A 3.4 kg battery slides into a rover's tray and is held by a metal angle screwed down behind it. The angle's upright face is 164 mm wide and flat from 4 to 26 mm above the angle's underside; the battery's end face, 216 mm wide, starts at 3 mm and stands 4 mm away. This part fills that gap, so that the battery can't rattle on rough ground or on 20° slopes. A plug 26 mm across leaves the battery 49 mm up and must stay free. It stays on the angle when the battery is changed. Two a year.

The gap is 4 mm, but battery cases vary a little and the angle's screws have play. A hard block would be loose or jam, so I use foam, 6 mm thick when free. The angle squeezes it by a third, which keeps it pressing on the battery through small changes in the gap.

The pad is 120 mm long and 16 mm high, cut from flat self-adhesive sheet, so that it stays on the angle when the battery comes out. Centred 15 mm up, it covers 7 to 23 mm. That keeps it on the flat of the angle, clear of the fold below, and 13 mm under the plug.

On a 20° slope the battery leans on it with 3.4 x 9.81 x sin 20° = 11 N. Over 1,900 mm² that is only 6 kPa, and a 1 g jolt gives about 17 kPa. The corners are rounded to 3 mm, since square foam corners are the first to peel.

CAD program (CadQuery, mm):

```python
"""Battery pad, uncompressed and lying flat. z = 0 is the face stuck to the angle; y points up once fitted, with y = 0 15 mm above the angle's underside."""

import cadquery as cq

PAD_T = 6

result = (
    cq.Workplane("XY")
    .box(2 * 60, 2 * 8, PAD_T, centered=(True, True, False))
    .edges("|Z")
    .fillet(3)
)
```
